We need a drive wheel for the rubber tracks of a toy vehicle, 120,000 a year. Two sit on each drive shaft, facing each other, with their belts' middles 21.5 mm apart; the same part must serve in both places.

Take the belt's middle as zero, positive toward the partner. The shaft is a 3 mm steel hexagon. A fixed hub stands at −2.75 mm, and the wheel must not rub on it. The shaft has end play: fitting the first wheel pushes it 0.15 mm back to a stop, and afterwards it is free to slide off that stop and back. The wheel is pushed on by hand or press and must stay put without other fixings.

The belt is 17.6 mm wide, with a band 1.5 mm thick. Fourteen pitches of 6.37 mm make a full turn, on a radius of 14.2 mm. Its holes are 3 mm long and 3.3 mm wide. Midway between them, guide nubs 2 mm long and 2.6 mm wide reach in to a radius of 12.1 mm.

The worst torque is 0.13 N m, with the track jammed. Expect dust and carpet fluff.

Fourteen teeth on a 13.7 mm drum match the belt. Each tooth is 3 mm wide, 2.6 mm thick at the drum and 0.9 mm at its tip, so it enters the 3 mm hole easily. A jam puts 0.13 N m / 14.2 mm = 9 N on the belt.

The guide nubs need room between the teeth. A closed groove would call for slides in the mould. Instead, 7 of the rim's 11 mm are cut down to a radius of 12.1 mm between teeth and ribs, 14 of each, so the slots are open to that side, and two mould halves form everything.

Acetal suits the rubbing and the press fit. The hexagon seat, 3.04 mm across, has three ribs, each 0.1 mm tight on the shaft's flats, that flatten as the wheel is pressed on. The hub reaches 10.75 mm toward the partner, half the spacing, so the two hubs meet and set the distance. Its other end is drawn at −2.6 mm, 0.15 mm off the fixed hub. That misses the brief: the first wheel is pressed up to that hub while the shaft is at its stop, so whenever the shaft slides back there, 0.15 − 0.15 = 0 mm is left and the wheel rubs. This end must be cut back to −2.4 mm, and both wheels pressed to their drawn places on the shaft with hollow punches that stop on the shaft's end, so that the fixed hub no longer sets the depth. Then 2.75 − 2.4 − 0.15 = 0.2 mm is left with the shaft at its stop.

The model, in CadQuery:

```python
"""Track sprocket."""

import math
import cadquery as cq

DRAFT = 0.6
RIM = 1.3
LEAD_IN = 0.3
CRUSH, CRUSH_DEEP, CRUSH_W, CRUSH_L = 0.2, 0.35, 0.7, 5  # press fits grip by ribs or barbs, which are twice the moulding tolerance tight and flatten
HEX = 3
HEX_SEAT = 3.04
HEX_RUNNING = 3.6
GROOVE_W, GROOVE_DEPTH = 3, 1.6
DRUM_R, DRUM_W, SKIRT_R, SKIRT_END, HUB_SUNK = 13.7, 11, 11.6, 10.7, 2.6
SPROCKET_TEETH = 14
TOOTH_R = 16.3
INNER_Y = 47.5
OVAL_Y = 69


def turned(profile):
    """A round solid from (radius, z) points."""
    return cq.Workplane("XZ").polyline(profile).close().revolve(360, (0, 0), (0, 1))


def taper(z0, z1):
    """What the draft takes off a radius between these heights."""
    return abs(z1 - z0) * math.tan(math.radians(DRAFT))


def disc(r, z0, z1):
    """A round boss or pocket, full size at z0, leaning in toward z1 by the draft."""
    return turned([(0, z0), (r, z0), (r - taper(z0, z1), z1), (0, z1)])


# Teeth for the belt's holes. Between them its guides lie in slots that are open to the back.
foot = DRUM_R - GROOVE_DEPTH
wheel = disc(DRUM_R, GROOVE_W / 2, DRUM_W / 2).union(disc(foot, GROOVE_W / 2, -DRUM_W / 2))

tooth = (
    cq.Workplane("XY", origin=(0, 0, -GROOVE_W / 2))
    .polyline([(foot - 0.5, -1.3), (DRUM_R, -1.3), (TOOTH_R, -0.45), (TOOTH_R, 0.45), (DRUM_R, 1.3), (foot - 0.5, 1.3)])
    .close()
    .extrude(GROOVE_W)
)
bar_start, bar_end = foot - 0.5, DRUM_R - 0.1
bar = (
    cq.Workplane(cq.Plane((0, 0, -GROOVE_W / 2), (1, 0, 0), (0, 0, -1)))
    .center((bar_start + bar_end) / 2, 0)
    .rect(bar_end - bar_start, 2.2)
    .extrude((DRUM_W - GROOVE_W) / 2, taper=DRAFT)
)
tooth = tooth.union(bar)
for k in range(SPROCKET_TEETH):
    wheel = wheel.union(tooth.rotate((0, 0, 0), (0, 0, 1), 360 / SPROCKET_TEETH * k))

# skirt, and the hollows on both sides of the web
wheel = (
    wheel.union(disc(SKIRT_R, DRUM_W / 2, SKIRT_END))
    .cut(disc(DRUM_R - GROOVE_DEPTH - RIM, -DRUM_W / 2, 2.2))
    .cut(disc(SKIRT_R - RIM, SKIRT_END, 4))
)

hub_end = (OVAL_Y - INNER_Y) / 2  # half the spacing, so that the two sprockets' hubs meet
for end in (hub_end, -HUB_SUNK):
    wheel = wheel.union(disc(3.4, 3, end))

# A hexagon that carries torque, with a lead-in at both ends. Crush ribs grip what it holds.
hexagon = (
    cq.Workplane("XY", origin=(0, 0, -HUB_SUNK))
    .polygon(6, 2 * HEX_SEAT / math.sqrt(3))
    .extrude(4 + HUB_SUNK)
)
wheel = wheel.cut(hexagon)

# A V-rib. It sinks into its wall at the top as a lead-in.
crest = (HEX - CRUSH) / 2
rib = (
    cq.Workplane("XY", origin=(0, 0, -HUB_SUNK))
    .polyline([(crest, 0), (crest + CRUSH_DEEP, -CRUSH_W / 2), (crest + CRUSH_DEEP, CRUSH_W / 2)])
    .close()
    .extrude(CRUSH_L - 2 * LEAD_IN)
)
rib_lead = cq.Solid.extrudeLinear(rib.faces(">Z").val(), cq.Vector(CRUSH, 0, 2 * LEAD_IN))
rib = rib.union(cq.Workplane(obj=rib_lead))
for turn in (90, 210, 330):
    wheel = wheel.union(rib.rotate((0, 0, 0), (0, 0, 1), turn))

r = HEX_SEAT / math.sqrt(3) + 0.1
for z, inward in ((4, -1), (-HUB_SUNK, 1)):
    wheel = wheel.cut(turned([(0, z), (r, z), (0, z + inward * r)]))

# A cored hole with a lead-in at the hub's end.
bore_r, lead = (HEX_RUNNING + 0.2) / 2, 0.15
wheel = wheel.cut(
    turned([
        (0, hub_end),
        (bore_r + lead, hub_end),
        (bore_r, hub_end - lead),
        (bore_r - taper(hub_end, 4), 4),
        (0, 4),
    ])
)

result = wheel
```
